The last rib of a drone's wing closes the panel and gives the bonded wing tip a face to sit on. The datum is on the chord line, 74 mm behind the leading edge; the chord is 224 mm. The skins' inner faces lie at these heights: 40 mm ahead of the datum, +16.3 and -8.1; 5 mm ahead, +20.3 and -7.5; 60 mm behind, +16.7 and -4.8; 130 mm behind, +4.9 and -1.2. A 20 mm carbon spar passes through, 5 mm ahead and 8.5 mm up, and is bonded in. A foam core is bonded to the inboard face. The tip adds about 15 N of lift at 2 g. Each aircraft has two, so 300 a year.

With 15 N to carry, this rib is there for shape and glue area, and 3 mm aircraft plywood is plenty. The laser cuts outline and holes together, so the spar sits true to the skins.

The outline leaves 0.15 mm for glue under each skin. It stops at 92 % of the chord, because the gap behind that closes to a sliver that would break in handling.

The spar's hole is 20.3 mm. Since the spar lies high in the section, only about 1.5 mm of wood remains above it. The upper skin, bonded right there, has to back that bridge.

Two openings save weight: a 14 mm hole in the nose, 40 mm ahead of the datum, and a slot of 55 x 11 mm centred 45 mm behind it. Their heights follow from leaving about 6 mm to the wing's outer surface above and below. The slot ends 12 mm from the spar's hole.

The model, in CadQuery:

```python
"""Wing rib L, the right one, in its place on the aircraft: x to the right wing tip, y forward, z up.
The datum on the chord line is at (1588.5, 0, 338), at half the rib's thickness; the chord is pitched 3 degrees nose up."""

import math
import cadquery as cq

wing_z, incidence = 338, 3
bond = 0.15
ply = 3
skin_t = 1
joint_x = 600
tip_x = 1590
outer_rows = ((joint_x, 112, -240), (tip_x, 74, -150))
wing_depth, wing_camber = 0.13, 0.03
rib_x = tip_x - ply / 2
spar_y, spar_z = 5, 8.5
outer_spar_d = 20


def between(rows, at):
    """The leading and trailing edge at that station, on straight lines through the two rows."""
    (x0, *first), (x1, *last) = rows
    return [a + (b - a) * (at - x0) / (x1 - x0) for a, b in zip(first, last)]


def aerofoil(t, side, depth, camber):
    """Height of a NACA four-digit section over its chord, at the share t squared of the chord."""
    u = t * t
    mean = camber / 0.16 * (0.8 * u - u * u) if u < 0.4 else camber / 0.36 * (0.2 + 0.8 * u - u * u)
    return mean + side * 5 * depth * (0.2969 * t - 0.126 * u - 0.3516 * u ** 2 + 0.2843 * u ** 3 - 0.1036 * u ** 4)


def surface(x, t, side):
    """The wing's outer face; t runs from rim to rim of the upper (1) or lower (-1) half."""
    leading, trailing = between(outer_rows, x)
    chord = leading - trailing
    z = chord * aerofoil(t, side, wing_depth, wing_camber) + side * (skin_t + bond) * t * t
    return cq.Vector(x, leading - chord * t * t, z)


def under(x, t, side, depth):
    """The point of that section, in y and z, which lies depth under the surface."""
    along = surface(x + 0.5, t, side) - surface(x - 0.5, t, side)
    normal = along.cross(surface(x, t + 1e-6, side) - surface(x, t - 1e-6, side)).normalized() * side
    inward = cq.Vector(0, normal.y * (1 - t ** 4), normal.z)
    point = surface(x, t, side) + inward * (depth / inward.dot(normal))
    return cq.Vector(point.y, point.z)


def smooth(point, count=10):
    """The data of a smooth edge through point(t), t from 0 to 1."""
    steps = [k / count for k in range(count + 1)]
    ends = [(point(t + 0.001) - point(t - 0.001)) * 500 for t in (0, 1)]
    return dict(listOfXYTuple=[point(t) for t in steps], tangents=ends, parameters=steps, scale=False)


def room(y):
    """The heights of the lower and upper outer face at y."""
    leading, trailing = between(outer_rows, rib_x)
    t = math.sqrt((leading - y) / (leading - trailing))
    return [surface(rib_x, t, side).z for side in (-1, 1)]


# The room between the skins, short of the trailing edge
last = 0.96
face_x = rib_x + ply / 2
upper = smooth(lambda t: under(face_x, t * last, 1, skin_t + bond))
lower = smooth(lambda t: under(face_x, (1 - t) * last, -1, skin_t + bond))
lower_end = lower["listOfXYTuple"][0]

centre, length = -45, 55
slot_low, slot_high = room(centre - length / 3)
nose = round((between(outer_rows, rib_x)[0] + spar_y) / 2)
nose_low, nose_high = room(nose)

rib = (
    cq.Workplane("YZ")
    .spline(**upper)
    .lineTo(lower_end.x, lower_end.y)
    .spline(**lower)
    .close()
    .moveTo(spar_y, spar_z)
    .circle(outer_spar_d / 2 + bond)
    .moveTo(centre, (slot_low + slot_high) / 2)
    .slot2D(length, round(slot_high - slot_low - 12))
    .moveTo(nose, (nose_low + nose_high) / 2)
    .circle(round(nose_high - nose_low - 12) / 2)
    .extrude(ply / 2, both=True)
)

result = rib.rotate((0, 0, 0), (1, 0, 0), incidence).translate((rib_x, 0, wing_z))
```
